- The straight part of a tee in a roughing line, between a vacuum chamber and the house pump's adapter.
- Datum: the middle of the tee, on its horizontal axis.
- At each end is a stainless DN50 knife-edge flange with its sealing face 90 mm from the datum. Its socket is 50.9 mm in diameter and ends on a shoulder 82 mm from the datum; the bore beyond is 47.6 mm.
- A branch tube, 50.8 mm outside and 47.6 mm inside, rises from the datum at 90°. Its end is shaped to sit on the outside of a 50.8 mm tube.
- Beyond the branch hang about 2.4 kg, centred some 150 mm from the datum: 3.5 N·m (estimate).
- High vacuum inside, air outside, baked at 150 °C.
- Required: 40 a year.

Two sockets and a saddle all call for 50.8 mm tube, so the run is standard 304L vacuum tube with a 1.6 mm wall. Its 47.6 mm bore continues that of the flanges. It is sawn to 164 mm, which lets both ends stop on the shoulders and puts the sealing faces 180 mm apart.

One opening is milled through the upper wall at mid-length. It is 46.6 mm in diameter, 1 mm less than the bore. Run and branch are the same size here, and a 47.6 mm cutter would leave the wall as a tangent at mid-height, with a feather edge that burns away in welding. The smaller hole ends almost 5 mm higher, with a firmer edge. It leaves a step of only 0.5 mm round the branch's bore.

The branch sits on the outside, so nothing stands in the passage. The 3.5 N·m from the parts beyond is small for this tube, and the welded branch stiffens the opening.

CAD program (OpenSCAD, mm):

```openscad
/* Tee run, along z from one end. The brief's datum is on the axis at z = 82; +y is up. */

$fn = 96;

cf50_thick = 16;
tube_d = 50.8;
tube_wall = 1.6;
tee_half = 90;

eps = 0.01;

bore = tube_d - 2 * tube_wall;
branch_bore = bore - 1;
length = 2 * tee_half - cf50_thick;
at = tee_half - cf50_thick / 2;

difference() {
    cylinder(d = tube_d, h = length);

    translate([0, 0, -eps])
        cylinder(d = bore, h = length + 2 * eps);

    // Branch opening, through the +y wall only
    translate([0, tube_d, at])
        rotate([90, 0, 0])
            cylinder(d = branch_bore, h = tube_d);
}
```
